Your shaft turns the toothed pulley of a belt axis. Datum: middle of the pulley, z toward the driven end.

- Housing: 70 mm wide, from z −35 to 35, closed at both sides.
- Bearings: two 6002 (15 bore, 9 wide), one at each side of the housing. The pair needs 0.3 mm of end float in all.
- Pulley: bore 17, keyway 5, held between loose spacers.
- Drive, first axis: gearbox with hollow output, bore 14, 36 deep from z 35, keyway 5.
- Drive, second axis: coupling hub, bore 14, from z 45 to 73, keyway 5.
- Keys: 5 × 5 × 20, rounded ends, bought.

Peak torque is 34 N m, reversing at every stroke. Two per cell, so 40 a year.

Torque enters at the thinnest place, the 14 mm stub. Counting only the 11 mm left beside the 3 mm key seat, 34 N m gives 130 MPa in shear. That asks for C45 rather than mild steel.

The shaft is turned from bar in steps that only get smaller outward from the 17 mm middle, so pulley, spacers and bearings slide on from the ends. The shoulders stand at z ±25.85. With 9 mm bearings that leaves 0.15 mm of float on each side. The journals are 11 µm over 15 mm for a press fit.

The stub ends at z 70, 1 mm short of the bottom of the gearbox's bore. Its key sits at z 57 and the pulley's at z 0, both on the same side, so both seats are milled in one clamping. The stub's key is the hardest-worked joint: 4.9 kN on 30 mm² is 163 MPa at peak.

CAD program (build123d, mm):

```python
"""Drive shaft."""

from collections import namedtuple
from build123d import *

X = Vector(1, 0, 0)
Z = Vector(0, 0, 1)
CUT = Mode.SUBTRACT
Bearing = namedtuple("Bearing", "name bore outside width ring")
B6002 = Bearing("6002", 15, 32, 9, 20.4)
Key = namedtuple("Key", "w h l seat")
KEY_5 = Key(5, 5, 20, 3)
LEAD_IN, TIGHT = 0.5, 0.011  # a bearing is pressed on its journal (m5) and slides into its seat (H7)
END_FLOAT = 0.3  # between a pair of bearings and their shoulders
Servo = namedtuple("Servo", "body_d body_l neck_d length flange flange_t circle screw pilot shaft bore depth key motor_l ratio rated peak rpm")
STACKER_SERVO = Servo(80, 80, 70, 125, 90, 22, 100, 6, 80, 19, 14, 36, KEY_5, 250, 5, 2.4, 7.2, 4000)
AXIS_W = 70
AXIS_SHAFT_D = 17
AXIS_SHOULDER, AXIS_STUB = (AXIS_W - END_FLOAT) / 2 - B6002.width, AXIS_W / 2 + STACKER_SERVO.depth - 1
IDLER_KEYS = ((KEY_5, AXIS_SHAFT_D, 0),)
DRIVE_KEYS = (*IDLER_KEYS, (KEY_5, STACKER_SERVO.bore, AXIS_STUB - 13))


def at(origin=(0, 0, 0), z=Z, x=None):
    """A place with its z axis along z; on an upright face its y axis points up."""
    return Location(Plane(origin, x_dir=x or (X if abs(z.Z) > 0.999 else Z.cross(z)), z_dir=z))


def outline(*points):
    """A sketch through corners (x, y) or (x, y, radius)."""
    with BuildSketch() as sketch:
        Polygon(*[p[:2] for p in points], align=None)
        for x, y, radius in (p for p in points if len(p) == 3):
            fillet(sketch.vertices().sort_by_distance((x, y, 0))[0], radius)
    return sketch.sketch


def turned(profile, mode=Mode.ADD):
    """A half section of (diameter, z) points, revolved about z."""
    revolve(Plane.XZ * outline(*[(d / 2, z) for d, z in profile]), Axis.Z, mode=mode)


def stepped(start, *steps):
    """The half section of a shaft: steps of (diameter, end), with a lead-in at both ends."""
    points, z = [], start
    for d, end in steps:
        points, z = [*points, (d, z), (d, end)], end
    first, last = steps[0][0], steps[-1][0]
    return [(0, start), (first - 2 * LEAD_IN, start), (first, start + LEAD_IN), *points[1:-1], (last, z - LEAD_IN), (last - 2 * LEAD_IN, z), (0, z)]


def key_outline(key):
    with BuildSketch() as sketch:
        SlotOverall(key.l, key.w)
    return sketch.sketch


def key_place(key, d, z):
    """Where a key lies in a shaft along z: on its +x side."""
    return at((d / 2 - key.seat, 0, z), X, Z)


def key_seat(key, d, z):
    extrude(key_place(key, d, z) * key_outline(key), amount=key.h, dir=X, mode=CUT)


def pulley_shaft(start, end, keys):
    journal, stub, face = B6002.bore + TIGHT, STACKER_SERVO.bore, AXIS_W / 2
    turned(stepped(-start, *[(stub, -face)] * (start > face), (journal, -AXIS_SHOULDER), (AXIS_SHAFT_D, AXIS_SHOULDER), (journal, face), *[(stub, end)] * (end > face)))
    for key in keys:
        key_seat(*key)


with BuildPart() as shaft:
    pulley_shaft(AXIS_W / 2, AXIS_STUB, DRIVE_KEYS)

result = shaft.part
```
